Each arm of a drone folds down 90 degrees at a joint, and this is the moving side of it, 720 a year. Take the tube's axis at the meeting faces as datum, x outward. The fixed side offers a ring 55 mm across and a fork with a 12 mm gap, whose 8 mm pivot pin crosses 37 mm below the axis in two flanged bushes, 10 mm outside with 0.9 mm flanges. A carbon arm tube of 50 mm outside and 46 mm bore comes in from the other end, with a 4.1 mm rivet hole each side at x = 46. A lock stud 35.5 mm above the axis swings on an 8 mm cross pin at x = 61 and pulls with 470 N, through springs 10 mm across. Cables in an 18 mm sleeve run through the middle. Full thrust, 330 N at x = 482, closes the faces.

Thrust makes 330 N x 0.482 m = 159 N m. The faces bear near their top, about 60 mm above the pivot, so the pin pulls with about 2.7 kN.

The sleeve, top rib and lower rib share one section, so the piece starts as a length of 6061 profile and is milled. Below, the rib is cut to a 10 mm tongue; with both bush flanges it fills 11.8 of the fork's 12 mm. On top, a 17 mm lug takes the cross pin, with a 5 mm slot for the stud and a 10.6 mm pocket for the springs.

The socket is 50.1 mm over 60 mm, against a shoulder with a 44 mm bore for the cables. Two M4 screws pinch a 1.5 mm slit. It stops some 30 mm from the meeting face, so the ring there stays closed where the load enters. Two rivets fix the tube's angle.

The part in FreeCAD (millimetres):

```python
"""Outer fold half."""

import FreeCAD as App
import Part
from FreeCAD import Vector
from math import sin, tan

TUBE_D = 50
CLAMP_PLAY = 0.1
SLIT = 1.5
LEAD_IN = 0.5
RIVET_HOLE = 4.1
CLEAR = {3: 3.4, 4: 4.5, 5: 5.5, 6: 6.6}  # ISO 273 clearance holes
X, Y, Z = Vector(1, 0, 0), Vector(0, 1, 0), Vector(0, 0, 1)
SIDES = (1, -1)
SLEEVE_D = 55
HALF_L, HALF_SOCKET, HALF_BORE, BORE_BREAK, LAND_Z = 68, 60, 44, 1.5, 28
TOP_RIB = 17
STUD_SLOT = 5
LOW_RIB = 24
TONGUE_W = 10
PIVOT_Z, PIN_D, KNUCKLE, HEEL = -37, 8, 7.4, 9
BUSH_D = 10
EAR_FROM, EAR_TO, EAR_Z, PINCH_Z, PINCH_XS, LOCATE_X = 40, 66, -37.5, -32.5, (46, 60), 46
SAW_D, SAW_Z, SAW_END = 63, -54, 47  # the slit ends in the arc of its saw
STUD_Z = 35.5
HORN_Z = 44
ANCHOR_X = 61
ANCHOR_R = 6.5
LOCK_SPRING_D = 10


def outline(points, y):
    """A face from corners (x, z) or (x, z, radius)."""
    spots, runs = [Vector(p[0], y, p[1]) for p in points], []
    for k, (corner, here) in enumerate(zip(points, spots)):
        if len(corner) < 3:
            runs.append([here])
            continue
        r = corner[2]
        back = (spots[k - 1] - here).normalize()
        on = (spots[(k + 1) % len(spots)] - here).normalize()
        half = back.getAngle(on) / 2
        middle = (back + on).normalize()
        runs.append([here + back * (r / tan(half)), here + middle * (r / sin(half) - r), here + on * (r / tan(half))])
    edges = []
    for k, run in enumerate(runs):
        edges.append(Part.LineSegment(runs[k - 1][-1], run[0]).toShape())
        if len(run) == 3:
            edges.append(Part.Arc(*run).toShape())
    return Part.Face(Part.Wire(edges))


def block(x0, x1, y0, y1, z0, z1):
    return Part.makeBox(x1 - x0, y1 - y0, z1 - z0, Vector(x0, y0, z0))


def rod(at, along, d, length):
    return Part.makeCylinder(d / 2, length, at, along)


def lead_in(at, along, d, size=LEAD_IN):
    """Chamfers the mouth of a bore."""
    return Part.makeCone(d / 2 + size, d / 2 - size, 2 * size, at, along)


def pinch_holes(spots, width, d=4):
    """Screw holes across a slit in the plane y = 0: clear on one side, tapped on the other."""
    return [b for x, z in spots for b in (rod(Vector(x, width / 2, z), -Y, CLEAR[d], width / 2),
                                          rod(Vector(x, 0, z), -Y, d, width / 2))]


def fold_section(x0, x1):
    sleeve = rod(Vector(x0, 0, 0), X, SLEEVE_D, x1 - x0)
    top_rib = block(x0, x1, -TOP_RIB / 2, TOP_RIB / 2, 0, HORN_Z + LEAD_IN)
    low_rib = block(x0, x1, -LOW_RIB / 2, LOW_RIB / 2, PIVOT_Z - HEEL - LEAD_IN, 0)
    section = sleeve.multiFuse([top_rib, low_rib]).removeSplitter()
    section = section.cut(block(x0, x1, -STUD_SLOT / 2, STUD_SLOT / 2, LAND_Z, 2 * LAND_Z))
    return section.cut(rod(Vector(x0, 0, 0), X, HALF_BORE, x1 - x0))


def fold_half(lug):
    """A slit sleeve with its knuckle and pinch ears below and the lug on top."""
    top, low = PIVOT_Z + KNUCKLE, PIVOT_Z - HEEL
    view = [(0, top), (-KNUCKLE, top, 4), (-KNUCKLE, low, KNUCKLE), (13, low, 2), (24, -LAND_Z, 4.5), (EAR_FROM - 1, -LAND_Z, 4.5),
            (EAR_FROM, EAR_Z, 3), (EAR_TO, EAR_Z, 3), (HALF_L, -LAND_Z), *lug]
    half = fold_section(-HEEL, HALF_L + HEEL)
    half = half.common(outline(view, -SLEEVE_D).extrude(Y * (2 * SLEEVE_D))).removeSplitter()

    socket_d = TUBE_D + CLAMP_PLAY
    half = half.cut(rod(Vector(HALF_L - HALF_SOCKET, 0, 0), X, socket_d, HALF_SOCKET))
    half = half.cut(lead_in(Vector(HALF_L, 0, 0), -X, socket_d))

    saw = rod(Vector(SAW_END, -SLIT / 2, SAW_Z), Y, SAW_D, SLIT)
    run_out = block(SAW_END, SAW_END + HALF_L, -SLIT / 2, SLIT / 2, SAW_Z - SAW_D / 2, SAW_Z + SAW_D / 2)
    half = half.cut(saw.fuse(run_out).removeSplitter())

    locate_holes = [rod(Vector(LOCATE_X, s * SLEEVE_D / 2, 0), Y * -s, RIVET_HOLE, 5) for s in SIDES]
    for hole in pinch_holes([(x, PINCH_Z) for x in PINCH_XS], LOW_RIB) + locate_holes:
        half = half.cut(hole)
    return half.cut(lead_in(Vector(0, 0, 0), X, HALF_BORE, BORE_BREAK)).removeSplitter()


CHEEK_X = 30
SPRING_ROOM = LOCK_SPRING_D + 0.6
CORNER_R = 2.1

lug = [(HALF_L, STUD_Z + ANCHOR_R, ANCHOR_R), (2 * ANCHOR_X - HALF_L, STUD_Z + ANCHOR_R, ANCHOR_R), (2 * ANCHOR_X - HALF_L, LAND_Z, 4.5), (0, LAND_Z)]
part = fold_half(lug)
for y0, y1 in ((TONGUE_W / 2, LOW_RIB), (-LOW_RIB, -TONGUE_W / 2)):
    part = part.cut(block(-HEEL, CHEEK_X, y0, y1, 2 * PIVOT_Z, -LAND_Z))

spring_room = block(ANCHOR_X, HALF_L, -SPRING_ROOM / 2, SPRING_ROOM / 2, LAND_Z, 2 * LAND_Z)
spring_room = spring_room.makeFillet(CORNER_R, [e for e in spring_room.Edges if e.BoundBox.XLength > 1])
part = part.cut(spring_room)

part = part.cut(rod(Vector(0, LOW_RIB / 2, PIVOT_Z), -Y, BUSH_D, LOW_RIB))
part = part.cut(rod(Vector(ANCHOR_X, TOP_RIB / 2, STUD_Z), -Y, PIN_D, TOP_RIB))

result = part.removeSplitter()
Part.show(result)
```
